A cabinet used as a side table needs its table surface, which must carry 36 kg and stand wet cups and wiping. It lies on two walls 15 mm thick and 508 deep, their inner faces 768 apart, and is drawn down by bolts with a self-cutting 6 mm thread, 11 long, on the walls' centre lines at 60 and 448 from the front; 6 mm dowels stand 11 out of the walls at 92 and 416. A 4 mm back board, 776.4 wide, rises 4.2 above the walls' upper edges with its middle 496 from the front. The yearly need is 10,000, and every board must fit a carton 900 x 600.

I make it one plain board of painted MDF, 800 x 508 x 15, which overhangs each wall by 1 mm. Under 353 N spread over the 768 span the stress is about 1.8 MPa, so strength is no problem. Stiffness is the weak side: it bends about 5 mm at once, and I estimate 12 mm under a lasting load.

All holes are blind from below, so the table surface stays whole. The bolts get 5 mm pilots and the dowels 6 mm holes, both 12 deep, which leaves 3 mm of board. The back sits in a groove 4.8 wide and 5 deep. It is routed with closed ends that stop about 9 mm short of the board's ends, so it doesn't show from the side. A 1 mm chamfer round both faces gives the paint an edge to hold on.

CAD program (CadQuery, mm):

```python
"""Top."""

import cadquery as cq

WIDTH = 800
DEPTH = 508
BOARD, EASE, OVERHANG = 15, 1, 1
INNER = WIDTH - 2 * (BOARD + OVERHANG)
PANEL = 4
GROOVE_D = 5
PANEL_PLAY = 0.8
UPPER_GROOVE = PANEL + PANEL_PLAY
UPPER_BACK_Y = DEPTH - 12
BACK_W = INNER + 2 * (GROOVE_D - PANEL_PLAY)
CAM_YS = (60, DEPTH - 60)
DOWEL_YS = (92, DEPTH - 92)
BOLT_PILOT, PILOT_DEPTH = 5, 12
DOWEL_D = 6
DOWEL_IN_FACE = 12
LEFT, RIGHT = -1, 1
HANDS = (LEFT, RIGHT)

top = (
    cq.Workplane("XY")
    .box(WIDTH, DEPTH, BOARD, centered=(True, False, False))
    .faces("|Z")
    .edges()
    .chamfer(EASE)
)

groove = (
    cq.Workplane("XY")
    .center(0, UPPER_BACK_Y)
    .slot2D(BACK_W + UPPER_GROOVE, UPPER_GROOVE)
    .extrude(GROOVE_D)
)
pilots = (
    cq.Workplane("XY")
    .pushPoints([(h * (INNER + BOARD) / 2, y) for h in HANDS for y in CAM_YS])
    .circle(BOLT_PILOT / 2)
    .extrude(PILOT_DEPTH)
)
dowels = (
    cq.Workplane("XY")
    .pushPoints([(h * (INNER + BOARD) / 2, y) for h in HANDS for y in DOWEL_YS])
    .circle(DOWEL_D / 2)
    .extrude(DOWEL_IN_FACE)
)

result = top.cut(groove).cut(pilots).cut(dowels)
```
